An outdoor transformer's tap switch is set by a handle on its cover, which needs a closure that opens by hand, keeps rain out and refuses to shut while the handle stands between two taps. Heights from the cover's top face: the switch's neck has a 66 mm flange up to 7.5 mm, carrying a 3 mm rubber ring to be squeezed to 2.5, and an M56 × 2 thread up to 25 mm; the handle's nose reaches 26 mm from the axis and 40 mm high, its 24 mm hexagon 53 mm, and the screw with its 20 mm washer 65.4 mm. Between taps the index pin rides on the neck and the handle stands 5 mm higher; 300 closures are needed a year.

Everything to be covered is round or turns about one axis, so the cap is turned from aluminium bar, 66 mm across and 60 mm high, and needs no paint outdoors.

An inner shoulder does the checking. With the cap down it lies 41 mm above the cover, 1 mm over a handle whose pin is home. Between taps the handle stands at 45 mm and stops the cap 4 mm, or two turns, too high, so the ring stays unsqueezed.

Below the shoulder the 54 mm bore passes the handle's nose with 1 mm all round. Above it a 30 mm well takes the hexagon, 27.7 mm over its corners, and leaves 1.6 mm over the screw.

Eight flutes, 2.5 mm deep, give the fingers a grip. They start 26 mm above the cap's lower rim, clear of the thread, whose wall they would otherwise thin. The top edge is rounded at 10 mm and sheds water.

The model, in FreeCAD:

```python
"""Tap cap, from its lower rim on z = 0, which lies 10 mm above the cover's top face when shut. Its inner shoulder lands on a handle that stands between two taps, so it shuts only with the index pin home."""

import math

import FreeCAD as App
import Part
from FreeCAD import Vector

RELIEFS = {1.75: (1.3, 4), 2: (1.5, 4), 3: (2.2, 6)}  # thread reliefs by pitch: depth to DIN 76, width
CAP_D = 66
CAP_H = 60
CAP_SEAT = 10
CAP_THREAD, CAP_PITCH, CAP_THREAD_L, CAP_CROWN, CAP_ROOF, CAP_WELL = 56, 2, 16, 10, 3, 30
CAP_FLUTES, CAP_FLUTE_D, CAP_FLUTE_DEPTH, CAP_FLUTE_Z = 8, 12, 2.5, 26
GLAND_H = 25
HANDLE_T = 15
CAP_SHOULDER = GLAND_H + HANDLE_T + 1 - CAP_SEAT


def turned(*profile):
    """A body of revolution about z from (radius, z) corners; a third number rounds that corner."""
    points = [Vector(c[0], 0, c[1]) for c in profile]
    face = Part.Face(Part.makePolygon(points + points[:1]))
    body = face.revolve(Vector(0, 0, 0), Vector(0, 0, 1), 360)
    for r, z, radius in (c for c in profile if len(c) == 3):
        edges = [e for e in body.Edges if isinstance(e.Curve, Part.Circle)
                 and abs(e.Curve.Radius - r) < 1e-4 and abs(e.Curve.Center.z - z) < 1e-4]
        body = body.makeFillet(radius, edges)
    return body


r, thread, core, well, roof = CAP_D / 2, CAP_THREAD / 2, (CAP_THREAD - CAP_PITCH) / 2, CAP_WELL / 2, CAP_H - CAP_ROOF
clear, relief = thread + 0.5, CAP_THREAD_L + RELIEFS[CAP_PITCH][1]
cap = turned((thread, 0.5), (clear, 0), (r, 0), (r, CAP_H, CAP_CROWN), (0, CAP_H), (0, roof), (well, roof), (well, CAP_SHOULDER), (core, CAP_SHOULDER),
             (core, relief), (clear, relief), (clear, CAP_THREAD_L), (thread, CAP_THREAD_L))

flutes = []  # finger grips
flute_r = r + CAP_FLUTE_D / 2 - CAP_FLUTE_DEPTH
for i in range(CAP_FLUTES):
    a = 2 * math.pi * i / CAP_FLUTES
    flutes.append(Part.makeCylinder(CAP_FLUTE_D / 2, CAP_H, Vector(flute_r * math.cos(a), flute_r * math.sin(a), CAP_FLUTE_Z)))

result = cap.cut(flutes)
Part.show(result)
```
